The wrist housing hangs from a robot's forearm and carries the tool's drive. It must stay level.

Datum: the wrist pivot and the mid-plane; forward is toward the tool.
- *Pivot:* the forearm's nose is 196 mm wide. Its shaft carries two taper bearings, 80 mm outside and 20 wide, from 124 to 144 mm to each side. Outside each bearing comes a cap with eight M6 on a 96 mm circle, whose spigot and shim reach in 6 mm; inside it sits a seal, 60 x 80 x 8 mm.
- *Tool axis, 260 mm ahead:* the reducer's face is 160 mm down, with a 160 mm pilot, 25 high with an O-ring in its end, and sixteen M8 on a 182 mm circle. The motor's face is 51 mm above it, with a 110 mm pilot and four M8 on 145.
- *Levelling rod:* its pin is 260 mm ahead and 250 up. The pin is 35 mm thick, and its flange has four M6 on a 54 mm circle. The rod's eye ends 155 mm to the right, and it pulls up to 6 kN.

The load is 180 kg and the tool's drive gives 1.3 kN m at peak. 200 a year.

This piece hangs at the end of the arm, where each kilogram costs the drives 13 N m or more. I cast it in A356; in iron it would weigh about 2.6 times as much. Sand moulds suit the number and the cored shape. The mould parts on the mid-plane, and so does the core box, whose bottom comes away too. The flat side walls lie across that draw and need no draft. The outline and the horn lie along it and would drag in the sand, so they taper by 1 degree from the mid-plane, added to their thickness. The pockets underneath are cored.

Sharp inner corners could tear as the metal shrinks: those of the room, and the feet of the ears, have a radius of 5 mm. The model leaves the corners under the floor and on the horn sharp, and the short faces of ribs and windows and the front wall's upper edge straight; a general note on the drawing gives them the same 5 mm and 1 degree. Inside the side walls the model's ears widen toward the middle, by 0.2 mm a side, and would catch in the core box; the note turns that taper round.

It is an open U. The ears start 102 mm from the middle, which leaves the nose 4 mm a side, and end at 150. Each has 18 mm of metal round its bearing, and both are bored in line.

The floor is 27 mm thick at its sides and 30 in the middle, 42 at the reducer's screws and 51 between the reducer's face and the motor's, to take the pilot and both screw rings. Pockets underneath thin it to 13, like the side walls. A window in each side saves weight and lets a hand in to the motor.

The bore for the reducer's pilot is 25.1 mm deep, within 0.05. At 25 mm, just the pilot's height, the reducer could land on its end and not on its face. The O-ring still seals there.

A horn on the right leans outward past the rod. Its boss starts at 158 mm, 3 clear of the rod's eye. The horn is the hardest place to feed with metal, so the first castings are X-rayed there.

The model, in build123d:

```python
"""Wrist housing. The origin is the wrist pivot, on the mid-plane; the tool is toward -x, and the right side toward +y."""

import math
from collections import namedtuple
from build123d import *

LEFT, RIGHT = -1, 1
DRAFT = 1
LEAD_IN = 1  # chamfer at the mouth of a bored seat
CAST_R = 5  # inner corners of the casting
PITCH = {3: 0.5, 4: 0.7, 5: 0.8, 6: 1, 8: 1.25, 10: 1.5, 12: 1.75, 16: 2, 20: 2.5, 24: 3}
TOOLING_HOLE = 8  # the large castings are screwed to the machine's table through these
ZERO_BLOCK = (30, 20, 10)
ZERO_SCREWS = [(-10, 0), (10, 0)]
FLANGE_X = -260
FRONT_LEVER = (-260, 250)
Servo = namedtuple("Servo", "side flange corner pcd screw pilot shaft shaft_l length cap_d cap_l key tip plug rotor stack")  # stack: the share of the length ahead of the brake
WRIST_SERVO = Servo(130, 12, 166, 145, 8, 110, 22, 55, 165, 96, 42, (6, 6, 32), 6, 24, 65, 0.72)
Taper = namedtuple("Taper", "code bore od t cup roller count grams abutment")  # abutment: the least bore behind the cup that clears the cage
B30 = Taper(32006, 30, 55, 17, 13, 5.9, 19, 170, 48)
B50 = Taper(32010, 50, 80, 20, 15.5, 7, 24, 370, 72)
Pivot = namedtuple("Pivot", "name bearing seal width cap_d cap_pcd cap_m washer flange_d flange_pcd flange_m boss")
SMALL = Pivot("Small", B30, (35, 47, 7), 50, 88, 72, 5, 36, 70, 54, 6, 90)
PIN_SCREWS = 4
EYE_GAP = 3
BOSS_L = 48
FRONT_ROD_Y = 130
REAR_ROD_Y = 178
OUTER_Y = REAR_ROD_Y + SMALL.width / 2 + EYE_GAP + BOSS_L  # farther out than the horn goes
Trunnion = namedtuple("Trunnion", "bearing seal hub ear face cap_d cap_t cap_pcd cap_m screws spigot")
WRIST = Trunnion(B50, (60, 80, 8), 98, 102, 150, 112, 12, 96, 6, 8, 6)
WRIST_R, WRIST_WALL, WRIST_FLOOR, WRIST_BOSS_D = 128, 13, -118, 116
WRIST_SIDE = [(-410, -135, 10), (-88, -125, 20), (0, 0, 55), (-220, 208, -160), (-400, 150, 10)]
WRIST_WINDOW, WRIST_WINDOW_AT = (168, 84), (-172, -36)
WRIST_NOTCH_CORNERS = [(-100, -62, 45), (92, -62, 20), (92, 200, 5), (-100, 200, 5)]  # y, z
HORN_SIDE = [(-268, 22, 10), (-20, 22, 10), (-10, 44, 12), (*FRONT_LEVER, 43), (-300, 225, 24), (-300, 95, 24)]
HORN_FRONT_CORNERS = [(116, 0, 1), (122, 0, 1), (184, 180, 60), (184, 320, 2), (160, 320, 2), (160, 176, 20), (116, 46, 60)]
HORN_WINDOW_CORNERS = [(-262, 72, 16), (-112, 72, 10), (-262, 196, 14)]
HORN_RIB_CORNERS, HORN_RIB_X = [(118, -40, 1), (120, 40, 2), (172, 192, 2), (150, 192, 8), (98, 90, 40)], (-298, -286)  # y, z: a flange along the horn's front edge
WRIST_SEAT_Z = -160
WRIST_MOTOR_Z = -109
WRIST_SEAT_D = 204
WRIST_CASE, WRIST_CASE_SCREWS = [(160, -24, -15), (200, -15, 0), (160, 0, 25)], (182, 16)
PILOT_GAP = 0.1  # over the end of the reducer's pilot, within 0.05, so that the reducer lands on its face
WRIST_MARK = (34, 32, 62)
WRIST_MARK_AT = (-392, 0, -159)
REAR_POCKET_CORNERS, FRONT_POCKET, FRONT_POCKET_AT, WRIST_POCKET_Z = [(-150, 8, 6), (-92, 8, 8), (-92, 113, 8), (-232, 113, 3), (-168, 74, 80)], (48, 13), (114, 114), -131  # at: radius, degrees
FLOOR_CLIP_X = -104  # takes the pull of the leads' loop off the motor's plugs
WRIST_TOOLING = [(-146, -92), (-88, -90)]
WRIST_FLOOR_TOOLING = [(x, way * y) for x, y in ((-130, 90), (-337, 77)) for way in (LEFT, RIGHT)]  # tooling holes in the floor
WRIST_PORT_Z = -128
Holes = namedtuple("Holes", "frames d depth tap tap_depth pitch sink ream", defaults=(0, 0, 0, 0, False))
Seat = namedtuple("Seat", "frame face steps")  # a faced boss with bores: (diameter, depth), ...
FLIP = Rot(180, 0, 0)


def lift(z):
    return Pos(0, 0, z)


def side(at, y, way):
    return Location(Plane((at[0], y, at[1]), x_dir=(1, 0, 0), z_dir=(0, way, 0)))


def ring(frame, pcd, count, phase=0):
    return [frame * Rot(0, 0, phase + 360 * k / count) * Pos(pcd / 2, 0) for k in range(count)]


def spots(frame, points):
    return [frame * Pos(*p) for p in points]


def tapped(frames, m, depth, pitch=None, run_out=3):
    pitch = pitch or PITCH[m]
    return Holes(frames, round(m - pitch + 0.01, 1), depth + run_out * pitch, m, depth, pitch)


def grease_port(frames, depth):
    return tapped(frames, 10, 12, 1)._replace(depth=depth)


def zero_holes(frame):
    return tapped(spots(frame, ZERO_SCREWS), 4, 8)


def pin_holes(p, frame, length):
    return [Holes([frame], p.seal[0], length + 1, sink=p.seal[0] + 2 * LEAD_IN, ream=True), tapped(ring(frame, p.flange_pcd, PIN_SCREWS, 45), p.flange_m, 18)]


def trunnion_holes(t, at):
    """Both ears are bored in line, and each takes a cap."""
    left, right = (side(at, way * t.face, way) for way in (LEFT, RIGHT))
    mouth = t.bearing.od + 2 * LEAD_IN
    return [Holes([left], t.bearing.od, 2 * t.face + 1, sink=mouth, ream=True), Holes([right], t.bearing.od - 1, 2, sink=mouth),
            *(tapped(ring(f, t.cap_pcd, t.screws), t.cap_m, 19) for f in (left, right))]


def rounded(corners):
    """The circles that round a polygon's corners."""
    circles = []
    for k, (x, z, r) in enumerate(corners):
        here = Vector(x, z)
        back, ahead = ((Vector(*corners[j % len(corners)][:2]) - here).normalized() for j in (k - 1, k + 1))
        centre = here + (back + ahead) * (r / abs(ahead.cross(back).Z))
        circles.append((centre.X, centre.Y, math.copysign(r, ahead.cross(back).Z)))
    return circles


def normal(circles, k):
    """Direction in which the straight side after circle k faces."""
    (x0, z0, r0), (x1, z1, r1) = circles[k], circles[(k + 1) % len(circles)]
    return math.atan2(z1 - z0, x1 - x0) - math.acos((r0 - r1) / math.hypot(x1 - x0, z1 - z0))


ORIGIN = (0, 0)
HORN_FRAME = side(FRONT_LEVER, FRONT_ROD_Y + SMALL.width / 2 + EYE_GAP + BOSS_L, RIGHT)
WRIST_SEAT_FRAME, WRIST_MOTOR_FRAME = Pos(FLANGE_X, 0, WRIST_SEAT_Z), Pos(FLANGE_X, 0, WRIST_MOTOR_Z)
WRIST_CLIP_FRAME = Pos(FLANGE_X, 0, 74) * Rot(0, 0, -30) * side(ORIGIN, -WRIST_R, LEFT) * Rot(0, 0, -90)
FLOOR_CLIP_FRAME = Pos(FLOOR_CLIP_X, 0, WRIST_FLOOR)
WRIST_PORT_FRAME = side((FLANGE_X, WRIST_PORT_Z), WRIST_R, RIGHT)
WRIST_MARK_FRAME = Pos(WRIST_MARK_AT) * lift(ZERO_BLOCK[1] / 2) * Rot(0, -90, 90)
WRIST_SEATS = [*(Seat(side(ORIGIN, way * WRIST.face, way), WRIST_BOSS_D, []) for way in (LEFT, RIGHT)), Seat(HORN_FRAME, SMALL.boss, []),
               Seat(WRIST_SEAT_FRAME * FLIP, WRIST_SEAT_D, [(WRIST_CASE[2][0], WRIST_CASE[2][2] + PILOT_GAP), (WRIST_SERVO.pilot, WRIST_MOTOR_Z - WRIST_SEAT_Z + 1)]),
               Seat(WRIST_MOTOR_FRAME, WRIST_SERVO.corner + 4, [])]
WRIST_CLAMPS = [Holes([side(p, way * WRIST_R, way) for p in WRIST_TOOLING], TOOLING_HOLE, WRIST_WALL + 1) for way in (LEFT, RIGHT)] + [
    Holes(spots(lift(WRIST_FLOOR), WRIST_FLOOR_TOOLING), TOOLING_HOLE, 30)]
WRIST_HOLES = [*trunnion_holes(WRIST, ORIGIN), *pin_holes(SMALL, HORN_FRAME, BOSS_L), tapped(ring(WRIST_SEAT_FRAME * FLIP, *WRIST_CASE_SCREWS), 8, 18),
               tapped(ring(WRIST_MOTOR_FRAME, WRIST_SERVO.pcd, 4, 45), 8, 16), tapped([WRIST_CLIP_FRAME], 5, WRIST_WALL + 2), tapped([FLOOR_CLIP_FRAME], 5, 13),
               grease_port([WRIST_PORT_FRAME], WRIST_R - WRIST_SERVO.pilot / 2 + 2), zero_holes(WRIST_MARK_FRAME)]


def outline(circles, inset=0):
    with BuildSketch() as shape:
        with BuildLine():
            for k, (x, z, r) in enumerate(circles):
                before, after = normal(circles, k - 1), normal(circles, k)
                sweep_by = (after - before) % math.tau - (math.tau if r < 0 else 0)
                arc = [(x + (r - inset) * math.cos(a), z + (r - inset) * math.sin(a)) for a in (before, before + sweep_by / 2, after)]
                nx, nz, nr = circles[(k + 1) % len(circles)]
                ThreePointArc(*arc)
                Line(arc[2], (nx + (nr - inset) * math.cos(after), nz + (nr - inset) * math.sin(after)))
        make_face()
    return shape.face()


def across(face, y0, y1):
    with BuildPart() as body:
        extrude(Plane.XZ.offset(-y0) * face, amount=y1 - y0, dir=(0, 1, 0))
    return body.part


def along(face, x0, x1):
    with BuildPart() as body:
        extrude(Plane.YZ.offset(x0) * face, amount=x1 - x0, dir=(1, 0, 0))
    return body.part


def spun(points):
    with BuildPart() as body:
        with BuildSketch(Plane.XZ):
            Polygon(*points, align=None)
        revolve(axis=Axis.Z)
    return body.part


def boss(seat, length):
    return seat.frame * spun([(0, 0), (0, -length), (seat.face / 2 + length * math.tan(math.radians(DRAFT)), -length), (seat.face / 2, 0)])


def solid_of(points):
    return spun([(0, points[0][1]), *points, (0, points[-1][1])])


def drills(holes):
    tools = []
    for h in holes:
        r, mouth = h.d / 2, (h.tap or h.d) / 2
        points = [(h.sink / 2, 1), (h.sink / 2, 0), (mouth, mouth - h.sink / 2)] if h.sink else [(mouth, 1)]
        points += [(mouth, -h.tap_depth), (r, -h.tap_depth)] if h.tap else []
        tool = spun([(0, 1), *points, (r, -h.depth), (0, -h.depth - 0.6 * r)])
        tools += [f * tool for f in h.frames]
    return tools


def bores(seats):
    tools = []
    for seat in (s for s in seats if s.steps):
        r = seat.steps[0][0] / 2
        points, top = [(r + LEAD_IN, 1), (r + LEAD_IN, 0)], LEAD_IN
        for d, depth in seat.steps:
            points, top = points + [(d / 2, -top), (d / 2, -depth)], depth
        tools.append(seat.frame * solid_of(points))
    return tools


def drawn(circles, y):
    """A side outline from the mid-plane out to the right, with draft. The draft is added: at y the outline has its own size."""
    face = outline(circles, -y * math.tan(math.radians(DRAFT)))
    with BuildPart() as half:
        extrude(face if face.normal_at().Z > 0 else -face, amount=y, taper=DRAFT)
    return (Plane.XZ * half.part).mirror(Plane.XZ)


def boss_feet(body):
    """The edges round the bosses on a block's flat sides."""
    return [e for f in body.faces().filter_by(Axis.Y) for wire in f.inner_wires() for e in wire.edges()]


def wrist_plan(inset=0):
    return outline([(FLANGE_X, 0, WRIST_R), (200, 20 - WRIST_R, 20), (200, WRIST_R - 20, 20)], inset)


def wrist_casting():
    with BuildPart() as horn:  # leans out to carry the front levelling rod beside the forearm
        add(drawn(HORN_SIDE, OUTER_Y))
        add(across(outline(rounded(HORN_WINDOW_CORNERS)), 0, OUTER_Y), mode=Mode.SUBTRACT)
        add(along(outline(rounded(HORN_FRONT_CORNERS)), -400, 100), mode=Mode.INTERSECT)
    # the ears' bosses and the motor's, a hair small: their feet are rounded here, and the full bosses close over them
    ear_l = WRIST.face - WRIST.ear - 2
    *ears, pad = [boss(Seat(seat.frame * lift(-1), seat.face - 0.2, []), length)
                  for seat, length in ((WRIST_SEATS[0], ear_l), (WRIST_SEATS[1], ear_l), (WRIST_SEATS[4], 10))]
    with BuildPart() as outside:
        extrude(lift(-300) * wrist_plan(), amount=600, dir=(0, 0, 1))
        add(ears)
        fillet(boss_feet(outside), CAST_R)
    with BuildPart() as room:
        extrude(lift(WRIST_FLOOR) * wrist_plan(WRIST_WALL), amount=400, dir=(0, 0, 1))
        add([*ears, pad], mode=Mode.SUBTRACT)
        fillet([*boss_feet(room), *room.faces().sort_by(Axis.Z)[0].edges()], CAST_R)
        with Locations(spots(lift(WRIST_FLOOR - 0.5), WRIST_FLOOR_TOOLING)):  # flats for the heads of the tooling's screws
            Cylinder(5.5, 10, align=(Align.CENTER, Align.CENTER, Align.MIN))
    with BuildPart() as wrist:
        right = drawn(WRIST_SIDE, WRIST.face)
        add(right)
        add(right.mirror(Plane.XZ))
        add(outside.part, mode=Mode.INTERSECT)
        with Locations(WRIST_MARK_AT):
            Box(*WRIST_MARK, align=(Align.MIN, Align.CENTER, Align.MIN))
        add(room.part, mode=Mode.SUBTRACT)
        add(along(outline(rounded(WRIST_NOTCH_CORNERS)), -450, FLANGE_X), mode=Mode.SUBTRACT)
        with BuildSketch(Plane.XZ):
            with Locations(WRIST_WINDOW_AT):
                SlotOverall(*WRIST_WINDOW)
        extrude(amount=WRIST.face, both=True, mode=Mode.SUBTRACT)
        add(horn.part)
        add(along(outline(rounded(HORN_RIB_CORNERS)), *HORN_RIB_X))
        for seat, length in zip(WRIST_SEATS, (WRIST.face - WRIST.ear, WRIST.face - WRIST.ear, BOSS_L, 20, 12)):
            add(boss(seat, length))
        with BuildSketch(Plane.XY.offset(WRIST_POCKET_Z)):  # pockets in the underside
            add(outline(rounded(REAR_POCKET_CORNERS)))
            with Locations((FLANGE_X, 0)), PolarLocations(FRONT_POCKET_AT[0], 1, FRONT_POCKET_AT[1]):
                SlotOverall(*FRONT_POCKET, rotation=90)
            mirror(about=Plane.XZ)
        extrude(amount=30, dir=(0, 0, -1), mode=Mode.SUBTRACT)
    return wrist.part


blank = wrist_casting()
seats = WRIST_SEATS
holes = WRIST_CLAMPS + WRIST_HOLES

with BuildPart() as piece:
    add(blank)
    for tools in (bores(seats), *(drills([h]) for h in holes)):
        if tools:
            add(tools, mode=Mode.SUBTRACT)

result = piece.part
```
